This block carries the charging contacts and rear controls of a delivery robot. It must stay on the frame, leads attached, when the rear cover comes off.

Heights are from the floor; x is from the middle, seen from behind.

- **Frame:** two 16 mm pillars at x = ±84, 218 mm behind the robot's axis. Supports round them end at 140 mm; the deck above is at 271 mm and mustn't rest on the block.
- **Cover:** 250 mm outer radius, 3 mm thick, window 154 × 120 mm, R10, centred at 206 mm.
- **Contacts:** two brass strips 3 mm thick, 18 mm high, ±12.5° long, at 158 and 188 mm, flush with the cover. M3 screws at ±9°; a 7 mm hexagon post behind each middle.
- **Controls:** 19 mm switch, 12 mm breaker, 16 mm socket, and a 12 mm brake release whose grip is 70 × 12 mm, for gloved fingers.

The robot may push against its dock with 145 N. 200 a year.

Sleeves, seats and a control well in one insulating piece call for printing, so this is powder-printed PA12, painted black.

Two sleeves slide down over the pillars, 22 mm outside with a 16.4 mm bore. They rest on the supports and end 0.8 mm under the deck, so the deck stays on its pillars. At 130 mm long they take the dock's push at 145 / (2 × 16 × 130) = 0.03 MPa.

The face fills the window with 0.8 mm of play, and a flange behind the cover hides that gap. Nothing ties block to cover, which simply pulls off.

The strips lie in 3 mm deep seats. A 10 mm hole behind each clears its post, so contact pressure stays metal to metal.

The controls sit in a well, 140 × 60 mm, on a 2 mm panel 34 mm below the face. With the release in the middle, a 12 mm grip has 24 mm of finger room above and below.

The model, in build123d:

```python
"""Contact block. It stays on the frame with all its leads, sleeved over two pillars; the rear cover comes off over it.
The origin lies on the robot's axis, 206 above the floor. -y points to the robot's rear; the functions below call that side the front."""

from build123d import *

BASE_R = 250
WALL = 3  # of every formed cover
BASE_TOP = 278
DOCK_W, DOCK_H, DOCK_Z, DOCK_R, DOCK_PLAY = 154, 120, 206, 10, 0.8  # contact block at the rear
CASTOR_H = 81
PLAY = 0.2
CONTACT_Z, CONTACT_H, CONTACT_R, CONTACT_ANGLE, CONTACT_SCREW_ANGLE, CONTACT_NUT_R = (158, 188), 18, 247, 12.5, 9, 240
CONTACT_POST_HOLE = 10
PANEL_Y, PANEL_Z, PANEL_W, PANEL_H, PANEL_T, PANEL_X, PANEL_ROW = 216, 232, 140, 60, 2, 54, 14  # well of the controls at the rear
PANEL_HOLES = (19.3, 12.3, 12.3, 16.3)  # for the M19 switch, the M12 breaker, the M12 brake release and the GX16 socket
PLATE_T = 4
SHEET_T = 3
CHASSIS_TOP = CASTOR_H + PLATE_T
DECK_TOP = BASE_TOP - WALL
DECK_Z = DECK_TOP - PLATE_T
PILLAR_D = 16
DOCK_PILLAR_X = 84
DOCK_PILLAR_Y = 218
SLEEVE_D = 22
DOCK_SPACER_L = 55
CLEAR = {3: 3.4, 4: 4.5, 5: 5.5, 6: 6.6, 8: 8.5, 10: 10.5}  # clearance holes
LOW = (Align.CENTER, Align.CENTER, Align.MIN)
HIGH = (Align.CENTER, Align.CENTER, Align.MAX)
SIDES = (-1, 1)


def facing(azimuth):
    """The upright plane through the robot's axis that looks out along this azimuth."""
    return Plane.XZ.rotated((0, 0, azimuth))


def bores(places, d, depth):
    with Locations(*places):
        Cylinder(d / 2, depth, align=HIGH, mode=Mode.SUBTRACT)


def drum_patch(outline, outer, inner):
    """The wall between two radii that lies behind an outline, seen from the front."""
    with BuildPart() as patch:
        with BuildSketch(Plane.XZ):
            add(outline)
        extrude(amount=outer + 1)
        Cylinder(outer, BASE_TOP, rotation=(0, 0, 90), mode=Mode.INTERSECT)
        Cylinder(inner, BASE_TOP, rotation=(0, 0, 90), mode=Mode.SUBTRACT)
    return patch.part


def sector(inner, outer, half_angle):
    """A piece of a ring, even about the front."""
    with BuildSketch() as ring:
        with BuildLine():
            rims = [CenterArc((0, 0), radius, -90 - half_angle, 2 * half_angle) for radius in (inner, outer)]
            Line(rims[0] @ 0, rims[1] @ 0)
            Line(rims[0] @ 1, rims[1] @ 1)
        make_face()
    return ring.sketch


def rounded(width, height, radius):
    with BuildSketch() as outline:
        RectangleRounded(width, height, radius)
    return outline.sketch


def contact_screws(radius, z=0):
    return [facing(side * CONTACT_SCREW_ANGLE).location * Pos(0, z, radius) for side in SIDES]


CONTACT_STUD = facing(0).location * Pos(0, 0, CONTACT_R + SHEET_T)
PANEL_PLACES = [(PANEL_X, PANEL_ROW), (-PANEL_X, 0), (0, 0), (PANEL_X, -PANEL_ROW)]

back, flange, panel = BASE_R - 2 * WALL, BASE_R - WALL - DOCK_PLAY, Plane.XZ.offset(PANEL_Y).location * Pos(0, PANEL_Z - DOCK_Z)
pillars = [(side * DOCK_PILLAR_X, -DOCK_PILLAR_Y) for side in SIDES]
with BuildPart() as block:
    add(drum_patch(Pos(0, PANEL_Z - DOCK_Z) * rounded(PANEL_W + 2 * WALL, PANEL_H + 2 * WALL, 8 + WALL), back + 1, PANEL_Y - 2 * PANEL_T))
    split(bisect_by=Plane.XZ.offset(PANEL_Y - PANEL_T))
    add(drum_patch(rounded(DOCK_W - 2 * DOCK_PLAY, DOCK_H - 2 * DOCK_PLAY, DOCK_R - DOCK_PLAY), BASE_R, back))
    add(drum_patch(rounded(DOCK_W + 12, DOCK_H + 12, DOCK_R + 6), flange, back))
    with BuildSketch():
        with Locations(*pillars):
            Rectangle(SLEEVE_D - 4, BASE_R - DOCK_PILLAR_Y, align=(Align.CENTER, Align.MAX))
        Circle(back + 1, mode=Mode.INTERSECT)
    extrude(amount=DOCK_H / 2 - DOCK_R, both=True)
    with Locations(*((x, y, CHASSIS_TOP + DOCK_SPACER_L - DOCK_Z) for x, y in pillars)):
        Cylinder(SLEEVE_D / 2, DECK_Z - CHASSIS_TOP - DOCK_SPACER_L - DOCK_PLAY, align=LOW)
        Cylinder(PILLAR_D / 2 + PLAY, DECK_Z - CHASSIS_TOP, align=LOW, mode=Mode.SUBTRACT)
    with BuildSketch(panel):
        RectangleRounded(PANEL_W, PANEL_H, 8)
    extrude(amount=BASE_R - PANEL_Y, mode=Mode.SUBTRACT)
    for place, hole in zip(PANEL_PLACES, PANEL_HOLES):
        bores([panel * Pos(place)], hole, 3 * PANEL_T)
    for z in CONTACT_Z:
        with BuildSketch(Plane.XY.offset(z - DOCK_Z)):
            add(sector(CONTACT_R, BASE_R + 1, CONTACT_ANGLE + 0.1))
        extrude(amount=CONTACT_H / 2 + 0.3, both=True, mode=Mode.SUBTRACT)
        with Locations(*contact_screws(CONTACT_NUT_R, z - DOCK_Z)):
            Cylinder(5, back + 1 - CONTACT_NUT_R, align=LOW)
        bores(contact_screws(BASE_R, z - DOCK_Z), CLEAR[3], BASE_R - CONTACT_NUT_R)
        bores([Pos(0, 0, z - DOCK_Z) * CONTACT_STUD], CONTACT_POST_HOLE, BASE_R - CONTACT_NUT_R)

result = block.part
```
